In a short circuit the 400 V conductor that leaves the top of a transformer coil is driven down toward the 10 kV winding with an estimated 8 kN, and something must support it there. Heights count from the winding's flat top and distances from the coil's axis: the conductor is 100 mm wide, its underside is 48 mm up and flat only from 237 to 262 mm out, and the winding below has solid rings at 238 to 257, 265 to 283 and 291.5 to 300.7 mm. A paper wrap of 300.7 mm inside radius is wound round the coil's end afterwards and needs backing at this place; the support stands in hot oil between the two voltages, and with one to a coil 360 are needed a year.

This is a strut that also has to insulate, so it is a solid block of laminated pressboard. Sawn from planed strip, it needs no tooling at 360 a year.

The height of 48 mm fills the space under the conductor. The inner end starts at 237 mm, where the conductor's bend runs out, so no edge digs into the curve. From there the block runs 63 mm outward, across all three rings of the winding.

Its outer end lies at 300 mm. With a width of 40 mm, the corners there reach a radius of 300.7 mm and so back the paper wrap.

The conductor rests on 25 × 40 mm, which gives 8,000 / 1,000 = 8 MPa in compression. The 8 kN is an estimate, so this is to be tested.

CAD program (CadQuery, mm):

```python
"""Line brace. The origin is the middle of its underside: z = 0 is the winding's flat top, and the coil's axis is 268.5 mm away along x."""

import cadquery as cq

COIL_Z = 318
BLOCK = (148, 40, 40)  # end blocks
BLOCK_R = 226
WINDING_Z, WINDING_H = COIL_Z + BLOCK[2], 856  # with the edge strips
WINDING_TOP = WINDING_Z + WINDING_H
EDGE_H = 28  # edge strips, wound in at both ends of every layer
TURNS_H = WINDING_H - 2 * EDGE_H
STRIP_T = 8
CYLINDER_R = (148, 151)
BAR_T = 12
LV_TURNS, LV_FOIL, LV_STRANDS, LV_PAPER = 12, (TURNS_H, 1.1), 2, 0.3
LV_PACK = LV_TURNS / 2 * (LV_STRANDS * LV_FOIL[1] + LV_PAPER)
LV_FLAT = CYLINDER_R[1] + BAR_T
LV_FLATS = [(x, x + LV_PACK) for x in (LV_FLAT, LV_FLAT + LV_PACK + STRIP_T)]
BAR_BEND = 24
LINE_BAR = (LV_FLATS[-1][1], 1262, 286)
LINE_BRACE_X = LINE_BAR[0] + BAR_T + BAR_BEND
LINE_BRACE = (BLOCK_R + BLOCK[0] / 2 - LINE_BRACE_X, BLOCK[1], LINE_BAR[1] - WINDING_TOP)


result = cq.Workplane("XY").box(*LINE_BRACE, centered=(True, True, False))
```
